- Job: closes the underside of a toy microscope's base, stands on the table and houses two AA cells side by side.
- Datum: x from the mid-plane, y rearward from the optical axis, z up from the table.
- Base: a horseshoe shell 79 wide, from y -51.5 to 74, its foot at z 1.6. It has four bosses with 2.35 pilot holes, faces at z 10, at (±22.5, -38) and (±17, 60). Its ceiling is at z 19, but rises to z 23 over x ±11.5, y 28 to 50.
- Cells: up to 14.5 x 50.5, lying along x, centred on y 9.65 and 24.35.
- Spring contacts: 6 wide, 0.4 thick, lying at z 17.6, with 2.2 holes at x ±12.5 over each cell. They reach down to the cell ends through x 24 to 28.
- Door: 60 x 49.5 x 1.6, from y -4.5 to 45. It slides back 2 to free two hooks 8 wide at x ±15; its screw is at y 39.
- Two wires, 1.2 across, need relief from pulling.
- Load: a 50 N hand on the instrument.
- 100,000 a year.

The sole has to be floor, battery box and contact carrier at once, so I mould it in ABS as one tray that draws straight up and down. The floor is 1.6 mm thick. A rim 4 mm high stands round the base's foot and locates it.

The box is 58 x 30 mm inside and 14.8 mm high above the door, which passes the largest cells and leaves room at the ends for the springs. Its 1.2 mm roof carries the contacts on four 2 mm pegs, whose ends are staked to 3.8 mm heads. The heads end at z 18.8, just under the base's ceiling. Windows in the roof let the contact leaves down, and plus and minus signs stand inside it.

Four cups rise to the base's bosses and sink the screw heads. Each wire is pressed into a slit 1.0 mm wide, which grips its 1.2 mm insulation. Behind the box a slotted housing lets the door's screw slide back with the door.

The model, in FreeCAD:

```python
"""Sole. Its four pegs are heat-staked over the contacts."""

from math import copysign, pi, radians, sqrt, tan

import FreeCAD as App
import Part
from FreeCAD import Vector

WALL, THIN, RIB, ROUND = 2, 1.5, 1.2, 0.6
DRAFT, FINE_DRAFT = 1, 0.6
PLAY = 0.2
SEAT = 0.1
VESTIGE, GATE_POCKET_W = 0.5, 7  # the most that a trimmed gate stands proud, and the sole's pockets for two gates
SIDES = (-1, 1)
CUP_FLOOR = 1.4
PILOT_D, CLEAR_D, BOSS_D, CUP_D, CUP_BORE = 2.35, 3.3, 6.2, 9, 6.2
BASE_DRAFT = 4
NOTCH, NOTCH_R = [(0, -0.5), (8.3, -23), (14, -51.5)], 6
FLANK, TOE_R = [(30, -51.5), (37, -16), (39.5, 18)], 9.5
HAUNCH, TAIL_Y, TAIL_R = (29.5, 69), 74, 14
FLOOR, RIM_W, RIM_H, RIM_WAIST = 1.6, 1.5, 4, 3
SOLE_SCREWS = [(side * x, y) for x, y in ((22.5, -38), (17, 60)) for side in SIDES]
SOLE_CUP_H = 10
WIRE_D = 1.2
WIRE_GRIP_Y, WIRE_GRIP_W, WIRE_GRIP_TOP, WIRE_GRIP_WEB = 47, 4.5, 20, 5
CELL_D = 14.3
CELL_Y = 17
BOX_X, BOX_Y, BOX_H, ROOF = 29, 15, 17.6, 1.2
DOOR_X, DOOR_FRONT, DOOR_BACK, DOOR_SCREW_Y = 30, -4.5, 45, 39
DOOR_CUP_H = 4.2
CAPTIVE_L = 13
CAPTIVE_THREAD = 5.6
SIGN_X, SIGN_L, SIGN_H = 18, 6, 0.2  # plus and minus
HOOK_X, HOOK_W, HOOK_L = 15, 8, 2
CONTACT_T = 0.4
CONTACT_W = 6
SOLDER_X = 8
PEG_X = 12.5
PEG_D = 2
WINDOW_X = 24
STAKE_D, STAKE_H = 3.8, 0.8
Z = Vector(0, 0, 1)


def lean(length, taper=FINE_DRAFT):
    return abs(length) * tan(radians(taper))


BASE_GATE, DOOR_GATE, GATE_ROOM = (-FLANK[-1][0], FLANK[-1][1]), (0, DOOR_BACK), VESTIGE + SEAT
CELL_OFF = CELL_D / 2 + PLAY
DOOR_SEAT, CUP_ROOM = DOOR_CUP_H - CUP_FLOOR, CUP_D + 2 * (ROUND + PLAY)
DOOR_PILOT_Z, DOOR_BOSS_H = DOOR_SEAT + CAPTIVE_L - CAPTIVE_THREAD, DOOR_SEAT + CAPTIVE_L + ROUND


def rect(x0, x1, y0, y1, radius, grow=0):
    """The plan of a rectangle with rounded corners.

    A plan lists the centres and radii of tangent arcs, counterclockwise. Hollow arcs have negative radii,
    and a line joins neighbours of equal radius.
    """
    corners = (
        (x0 + radius, y0 + radius),
        (x1 - radius, y0 + radius),
        (x1 - radius, y1 - radius),
        (x0 + radius, y1 - radius),
    )
    return [(Vector(x, y, 0), radius + grow) for x, y in corners]


def outline(plan, inset, z):
    """The wire of a plan at height z, moved inward by the inset."""
    following = plan[1:] + plan[:1]
    normals = []  # outward, where each arc ends
    for (centre, radius), (next_centre, next_radius) in zip(plan, following):
        way = next_centre - centre
        if radius == next_radius:
            normals.append(Vector(way.y, -way.x, 0).normalize())
        else:
            normals.append(way * (1 / (radius - next_radius)))

    edges = []
    for i, (centre, radius) in enumerate(plan):
        start, end = normals[i - 1], normals[i]
        turn = end - start
        middle = Vector(turn.y, -turn.x, 0).normalize() * copysign(1, radius)
        points = [centre + normal * (radius - inset) + Z * z for normal in (start, middle, end)]
        edges.append(Part.Arc(*points).toShape())
        next_centre, next_radius = following[i]
        if radius == next_radius:
            next_point = next_centre + end * (radius - inset) + Z * z
            edges.append(Part.LineSegment(points[2], next_point).toShape())
    return Part.Wire(edges)


def prism(plan, z0, z1, taper=DRAFT, edge=0):
    """Raises the plan from z0, narrowing toward z1, where its edge may be rounded."""
    body = Part.makeLoft([outline(plan, 0, z0), outline(plan, lean(z1 - z0, taper), z1)], True, True)
    if edge:
        end = min(body.Faces, key=lambda face: abs(face.CenterOfMass.z - z1))
        body = body.makeFillet(edge, end.Edges)
    return body


def block(x0, x1, y0, y1, z0, z1, taper=DRAFT, grow=0):
    """A block with sharp corners from z0, narrowing toward z1."""
    low, high = grow, grow - lean(z1 - z0, taper)
    if z1 < z0:
        z0, z1, low, high = z1, z0, high, low
    # a wedge narrows along y, so it is turned upright
    wedge = Part.makeWedge(
        x0 - low, z0, -y1 - low, -y1 - high, x0 - high,
        x1 + low, z1, -y0 + low, -y0 + high, x1 + high,
    )
    return wedge.rotated(Vector(0, 0, 0), Vector(1, 0, 0), 90)


def boss(d, z0, z1):
    """A boss or cored hole, d across at z0, narrowing toward z1."""
    return Part.makeCone(d / 2, d / 2 - lean(z1 - z0), z1 - z0, Vector(0, 0, z0))


def rod(d, z0, z1):
    """A straight pin, hole or seat."""
    return Part.makeCylinder(d / 2, z1 - z0, Vector(0, 0, z0))


def pillar(d, z0, z1):
    """A boss that stands on the wall at z0, with a rounded root."""
    body = rod(d + 2 * ROUND, z0 - PLAY, z0).fuse(boss(d, z0, z1))
    root = min(body.Edges, key=lambda edge: abs(edge.Length - pi * d))
    return body.makeFillet(WALL / 4, [root])


def horseshoe(grow=0):
    def left(point):
        return -point[0], point[1]

    def circle(points):
        arc = Part.Circle(*[Vector(x, y, 0) for x, y in points])
        return arc.Center, arc.Radius

    def toe(centre, reach):
        y = FLANK[0][1] + TOE_R
        return Vector(centre.x + sqrt(reach**2 - (y - centre.y) ** 2), y, 0)

    notch, notch_r = circle(NOTCH)
    flank, flank_r = circle(FLANK)
    tail, tail_r = circle([HAUNCH, (0, TAIL_Y), left(HAUNCH)])

    # the haunch is tangent to the flank
    joint = Vector(*FLANK[2], 0)
    chord = Vector(*HAUNCH, 0) - joint
    inward = (flank - joint).normalize()
    haunch_r = chord.dot(chord) / (2 * chord.dot(inward))
    haunch = joint + inward * haunch_r

    # the corner between the haunch and the tail
    way = tail - haunch
    gap = way.Length
    way.normalize()
    along = ((haunch_r - TAIL_R) ** 2 - (tail_r - TAIL_R) ** 2 + gap**2) / (2 * gap)
    across = sqrt((haunch_r - TAIL_R) ** 2 - along**2)
    corner = haunch + way * along + Vector(-way.y, way.x, 0) * across

    crown = Vector(0, notch.y + sqrt((notch_r - NOTCH_R) ** 2 - notch.x**2), 0)
    half = [
        (notch, -notch_r),
        (toe(notch, notch_r + TOE_R), TOE_R),
        (toe(flank, flank_r - TOE_R), TOE_R),
        (flank, flank_r),
        (haunch, haunch_r),
        (corner, TAIL_R),
    ]
    other = [(Vector(-centre.x, centre.y, 0), radius) for centre, radius in reversed(half)]
    plan = [(crown, -NOTCH_R)] + half + [(tail, tail_r)] + other
    return [(centre, radius + grow) for centre, radius in plan]


def hull(grow, z0, z1, taper=DRAFT, edge=0):
    """A horseshoe from z0, narrowing toward z1, where its edge may be rounded."""
    return prism(horseshoe(grow), z0, z1, taper, edge)


def cell_room(grow=0):
    return rect(-BOX_X, BOX_X, CELL_Y - BOX_Y, CELL_Y + BOX_Y, 1, grow)


def door_plan(grow=0, slide=0):
    return rect(-DOOR_X, DOOR_X, DOOR_FRONT, DOOR_BACK + slide, 3, grow)


def door_slot(width):
    """Room for the door's cup and screw to slide back until its hooks are free."""
    return [(Vector(0, y, 0), width / 2) for y in (DOOR_SCREW_Y, DOOR_SCREW_Y + HOOK_L)]


staked = True

tag, pocket = BOX_H + CONTACT_T, GATE_POCKET_W / 2
sole = hull(RIM_W, RIM_WAIST, 0, BASE_DRAFT, RIB)
sole = sole.fuse(hull(RIM_W, RIM_WAIST, RIM_H, BASE_DRAFT, ROUND))
gate = prism(rect(-WALL, WALL, -pocket, pocket, ROUND), RIM_H, FLOOR - GATE_ROOM).translated(Vector(*BASE_GATE, 0))
floor = Part.makeBox(120, 160, FLOOR, Vector(-60, -70, 0)).cut(gate)
sole = sole.cut(hull(PLAY, RIM_H, FLOOR - GATE_ROOM).cut(floor))  # deeper under the base's gate
sole = sole.fuse(prism(door_plan(WALL + PLAY, HOOK_L), FLOOR, 2 * FLOOR))
sole = sole.fuse(prism(cell_room(THIN), 2 * FLOOR, BOX_H, edge=1))

for side in SIDES:  # each wire is pressed into a slit, which takes any pull
    place = Vector(side * SOLDER_X, WIRE_GRIP_Y, 0)
    grip = block(-WIRE_GRIP_W / 2, WIRE_GRIP_W / 2, 0, THIN, FLOOR, WIRE_GRIP_TOP, FINE_DRAFT)
    web = block(-THIN / 2, THIN / 2, 1, WIRE_GRIP_WEB, FLOOR, BOX_H - THIN, FINE_DRAFT)
    slit = block(-WIRE_D / 2, WIRE_D / 2, -1, WALL, WIRE_GRIP_TOP, BOX_H, 0, grow=-SEAT)
    sole = sole.fuse(grip.translated(place)).fuse(web.translated(place)).cut(slit.translated(place))

sole = sole.cut(prism(cell_room(), FLOOR, BOX_H - ROOF))
sole = sole.cut(prism(door_plan(PLAY, HOOK_L), 0, FLOOR))
# takes the door's gate as the door slides back
gate = prism(rect(-pocket, pocket, 0, HOOK_L + PLAY + GATE_ROOM, ROUND / 2), 0, FLOOR)
sole = sole.cut(gate.translated(Vector(*DOOR_GATE, 0)))
for side in SIDES:
    hook = block(-HOOK_W / 2, HOOK_W / 2, -HOOK_L, 2 * HOOK_L, 2 * FLOOR, FLOOR, grow=2 * PLAY)
    sole = sole.cut(hook.translated(Vector(side * HOOK_X, DOOR_FRONT, 0)))

d = STAKE_D if staked else PEG_D
window = block(WINDOW_X, BOX_X - 1, -CONTACT_W / 2, CONTACT_W / 2, BOX_H - ROOF, BOX_H, grow=PLAY)
for side in SIDES:
    y = CELL_Y + side * CELL_OFF
    for angle in (0, 180):
        sole = sole.cut(window.rotated(Vector(0, 0, 0), Z, angle).translated(Vector(0, y, 0)))
    for end in SIDES:
        place = Vector(end * PEG_X, y, 0)
        sole = sole.fuse(rod(PEG_D, BOX_H, tag).translated(place))
        sole = sole.fuse(rod(d, tag, tag + STAKE_H * (STAKE_D / d) ** 2).translated(place))

bar = block(-SIGN_L / 2, SIGN_L / 2, -RIB / 2, RIB / 2, BOX_H - ROOF, BOX_H - ROOF - SIGN_H, 0)
for angle in (0, 180):  # a minus and a plus over each cell
    for x, turn in ((-SIGN_X, 0), (SIGN_X, 0), (SIGN_X, 90)):
        sign = bar.rotated(Vector(0, 0, 0), Z, turn).translated(Vector(x, CELL_OFF, 0))
        sole = sole.fuse(sign.rotated(Vector(0, 0, 0), Z, angle).translated(Vector(0, CELL_Y, 0)))

sole = sole.fuse(prism(door_slot(CUP_ROOM + 2 * THIN), 2 * FLOOR, DOOR_CUP_H + THIN))
sole = sole.fuse(prism(door_slot(CLEAR_D + 2 * FLOOR), DOOR_CUP_H + THIN, DOOR_PILOT_Z + THIN))
sole = sole.cut(prism(door_slot(CUP_ROOM), FLOOR, DOOR_CUP_H))
sole = sole.cut(prism(door_slot(CLEAR_D + PLAY), DOOR_CUP_H, DOOR_PILOT_Z))  # takes the screw's thread once it is undone
sole = sole.fuse(boss(BOSS_D, DOOR_PILOT_Z + THIN, DOOR_BOSS_H).translated(Vector(0, DOOR_SCREW_Y, 0)))
sole = sole.cut(boss(PILOT_D, DOOR_PILOT_Z, DOOR_BOSS_H).translated(Vector(0, DOOR_SCREW_Y, 0)))

for x, y in SOLE_SCREWS:
    place = Vector(x, y, 0)
    sole = sole.fuse(pillar(CUP_D, FLOOR, SOLE_CUP_H).translated(place))
    sole = sole.cut(boss(CUP_BORE, 0, SOLE_CUP_H - CUP_FLOOR).translated(place))
    sole = sole.cut(rod(CLEAR_D, 0, SOLE_CUP_H).translated(place))

result = sole.removeSplitter()
Part.show(result)
```
